Water and silicon slurry leave the grinder's wet room through a hose from the floor tray to the rear panel. We need one pipe design for both ends of that hose: two per machine, 40 a year.

At the tray, measure down from its inner floor. The sheet is 1.5 mm stainless with a 42.6 mm hole. The iron bed under it ends 35.5 mm below the floor, and its hole is only 50 mm wide, so the hose has to go on below the bed. Nothing may stand up and hold water on the tray floor.

At the rear, the pipe lies level in a 42.6 mm hole in a 3 mm stainless panel. The machine's outer skin ends 3 mm outside that panel. The customer's own drain hose needs at least 60 mm of pipe beyond the skin.

Our hose has a 42 mm bore, takes 35 mm of pipe at each end and is held by a screw clip, which a fitter must be able to reach.

Two holes of 42.6 mm and a hose of 42 mm bore call for 42.4 mm pipe: it has 0.1 mm all round for the weld and stretches the hose by 0.4 mm. I take stainless 304 with a 2 mm wall, because it welds to the stainless tray and panel and stands deionised water. It is sawn square and passivated. The bore is a plain 38.4 mm, with no step for slurry to settle on.

One length, 120 mm, serves both places. With its end flush with the tray floor, 120 - 35.5 = 84.5 mm hang below the bed. The hose takes 35 mm, and the other 49.5 mm leave room to get at the clip.

At the rear, 50 mm stand inside the panel for the hose. After the panel's 3 mm, 67 mm remain outside, which is 64 mm beyond the skin.

The part in OpenSCAD (millimetres):

```openscad
// Drain pipe.

$fn = 96;

TUBE_WALL = 2;
DRAIN_D = 42.4;
DRAIN_L = 120;
eps = 0.01;

translate([0, 0, -DRAIN_L])
    difference() {
        cylinder(d = DRAIN_D, h = DRAIN_L);
        translate([0, 0, -eps])
            cylinder(d = DRAIN_D - 2 * TUBE_WALL, h = DRAIN_L + 2 * eps);
    }
```
